When a robot vacuum stops, or its bin is carried to the waste, dirt must not fall back out of the inlet. Design the valve that prevents it.

The inlet is an opening 72 × 14 mm in the bin's front wall, with 3 mm corner radii. Take its centre as the datum. Inside, the wall is flat and leans by 0.6°. It is free for 10 mm below the centre, 14 mm above it and 45 mm to each side. Air enters the bin here at up to 1,800 Pa of suction, carrying dust, hair and crumbs, and the valve should cost very little of that. It must open and close by itself, and stand rinsing with water. We need 200,000 a year.

A hinge would collect hair, so the valve is one piece of rubber that bends: EPDM sheet, 0.5 mm thick, which stands water and stays supple. It is die-cut and has no moving joint.

It measures 78 × 22 mm with 2 mm corners, and sits 2 mm above the inlet's centre. This gives an overlap of 3 mm at the sides and 2 mm below, enough to close against the flat wall. Above the inlet 6 mm remain for glue, and only that edge is fixed.

The free 16 mm must open easily. With a modulus of about 3 MPa, some 40 Pa bends its lower edge in by 10 mm, a small part of the 1,800 Pa. When the blower stops, the rubber springs back, and dirt lying behind it presses it shut.

CAD program (build123d, mm):

```python
"""Inlet flap."""

import functools
import math
from build123d import *

INLET = (72, 14)


def outline(*corners):
    """A polygon; a corner's third number is its radius."""
    with BuildSketch(mode=Mode.PRIVATE) as sketch:
        Polygon(*[corner[:2] for corner in corners], align=None)
        for x, y, radius in (corner for corner in corners if len(corner) > 2 and corner[2]):
            fillet(sketch.vertices().sort_by_distance((x, y, 0))[0], radius)
    return sketch.sketch


def rect(x0, x1, y0, y1, radius=0):
    return outline((x0, y0, radius), (x1, y0, radius), (x1, y1, radius), (x0, y1, radius))


def patch(width, height, radius=0, at=(0, 0)):
    return rect(at[0] - width / 2, at[0] + width / 2, at[1] - height / 2, at[1] + height / 2, radius)


def prism(sketches, start, end, draft=0, axis="z", mode=Mode.PRIVATE):
    """Extrudes from start to end on an axis, narrowing by the draft. Sketches are in (x, y), (y, z) or (x, z)."""
    plane, sign = {"x": (Plane.YZ, 1), "y": (Plane.XZ, -1), "z": (Plane.XY, 1)}[axis]
    way = plane.z_dir * math.copysign(1, sign * (end - start))
    faces = [plane.offset(sign * start).location * face for sketch in (sketches if isinstance(sketches, list) else [sketches]) for face in sketch.faces()]
    faces = [face if face.normal_at().dot(way) > 0 else -face for face in faces]
    return extrude([Face(face.outer_wire(), face.inner_wires()) if draft else face for face in faces], abs(end - start), way, taper=draft, mode=mode)


pad = functools.partial(prism, mode=Mode.ADD)

with BuildPart() as flap:
    pad(patch(INLET[0] + 6, INLET[1] + 8, 2, (0, 2)), 0, 0.5)

result = flap.part
```
